A thermal camera sits in a tilting ball of 61 mm radius, and this piece is the front of that ball. Datum: the ball's centre, z along the lens, x along the tilt axis. The two half shells behind end at z 24. Each has two inner pads facing the middle at x ±42.1, with screw holes at y ±26, z 16, for 2.2 mm screws from outside. Join them here. The camera body is 32 × 40 × 44 mm (x, y, z), from z −9 to 35, with its lens reaching z 48. It has two M2 threads in its +y face, at z 4 and 18. Legs that carry the ball pass at x ±20. A germanium window, 50 × 30 × 2 mm with 6 mm corners, must keep out rain. The socket round the ball leaves 1.5 mm. The camera weighs 125 g and sees 12 g. 30 yearly.

This piece closes the ball, ties its halves together, seals the window and holds the camera in line with it. Printed in PA12 powder it does all four at once, so camera and window need no adjusting to each other.

The outside is the plain 61 mm sphere from z 24 up, so nothing can catch in the socket. The wall is 2.4 mm, thickening to a solid front round the window. The window goes in from behind, against a ledge 2 mm wide all round with its face at z 52, and is bonded there. That bond is also the seal. It leaves 2 mm to the lens.

Four tabs reach back inside the shells and take the side screws in 1.7 mm pilot holes. The camera bolts to a 3 mm plate, 26 mm wide, which passes between the legs. At 12 g the camera pulls with 15 N, so the plate has a triangular flange along each edge that runs into the dome.

The part in FreeCAD (millimetres):

```python
"""Night bezel."""

import FreeCAD as App
import Part
from FreeCAD import Vector

BALL_R = 61
BALL_WALL = 2.4
BEZEL_FROM = 24
NIGHT_WINDOW, NIGHT_OPENING = (50, 30), (46, 26)
NIGHT_WINDOW_SEAT = 52
BEZEL_TABS, BEZEL_TAB_X = [(26, 16), (-26, 16)], (34, 42)
CAMERA = (32, 40, 44)
CAMERA_SCREWS = (4, 18)
CRADLE, GUSSET_REACH = 26, 46
PILOT = {2.2: 1.7, 2.9: 2.3}  # for screws that form their own thread
CLEAR = {2: 2.2, 2.2: 2.5, 2.5: 2.8, 2.9: 3.3, 3: 3.4, 4: 4.5, 5: 5.5}
FAR = 300
WIDE = (-FAR, FAR)
SIDES = (1, -1)  # left, right


def grown(limits, by):
    return limits[0] - by, limits[1] + by


def block(xs, ys, zs):
    """A box between two limits on each axis."""
    limits = [sorted(pair) for pair in (xs, ys, zs)]
    return Part.makeBox(*(b - a for a, b in limits), Vector(*(a for a, _ in limits)))


def rod(d, start, way, length):
    """A cylinder, as a boss or a hole, from a point along a direction."""
    return Part.makeCylinder(d / 2, length, Vector(*start), Vector(*way))


def rounded_block(xs, ys, zs, radius):
    """A box with round upright corners, as a cutter leaves a pocket."""
    box = block(xs, ys, zs)
    return box.makeFillet(radius, [e for e in box.Edges if e.BoundBox.ZLength > 1])


def bezel(outside, inside, seat, opening):
    """The ball's front: it ties the halves together and carries window and camera."""
    tabs = [block([side * x for x in BEZEL_TAB_X], (y - 4, y + 4), (z - 4, FAR)) for side in SIDES for y, z in BEZEL_TABS]
    seat_y, foot = CAMERA[1] / 2, CAMERA_SCREWS[0] - 5
    gusset = [(seat_y, foot), (seat_y + 3, foot), (GUSSET_REACH, BEZEL_FROM), (GUSSET_REACH, FAR), (seat_y, FAR)]
    # a channel whose flanges run into the dome
    cradle = block(grown((0, 0), CRADLE / 2), (seat_y, seat_y + 3), (foot, FAR))
    flanges = []
    for side in SIDES:
        outline = Part.makePolygon([Vector(side * CRADLE / 2, y, z) for y, z in gusset + gusset[:1]])
        flanges.append(Part.Face(outline).extrude(Vector(-2 * side, 0, 0)))
    cradle = cradle.multiFuse(flanges).removeSplitter()

    arms = [*tabs, cradle]
    room = inside.cut(arms)
    front = outside.cut(room).removeSplitter()
    below = block(WIDE, WIDE, (-FAR, BEZEL_FROM + 1))
    front = front.multiFuse([arm.common(below) for arm in arms]).removeSplitter()
    front = front.cut([seat, opening])
    holes = [rod(PILOT[2.2], (side * (BEZEL_TAB_X[0] - 0.5), y, z), (side, 0, 0), 9) for side in SIDES for y, z in BEZEL_TABS]
    holes += [rod(CLEAR[2], (0, 0, z), (0, 1, 0), 30) for z in CAMERA_SCREWS]
    return front.cut(holes).removeSplitter()


def window_block(size, zs, grown=0):
    return rounded_block(*[(-s / 2 - grown, s / 2 + grown) for s in size], zs, 6)


outside = Part.makeSphere(BALL_R).common(block(WIDE, WIDE, (BEZEL_FROM, FAR)))
inside = Part.makeSphere(BALL_R - BALL_WALL).common(block(WIDE, WIDE, (BEZEL_FROM - 1, NIGHT_WINDOW_SEAT - 3)))

result = bezel(outside, inside, window_block(NIGHT_WINDOW, (NIGHT_WINDOW_SEAT - 4, NIGHT_WINDOW_SEAT), 0.2), window_block(NIGHT_OPENING, (NIGHT_WINDOW_SEAT - 1, FAR)))
Part.show(result)
```
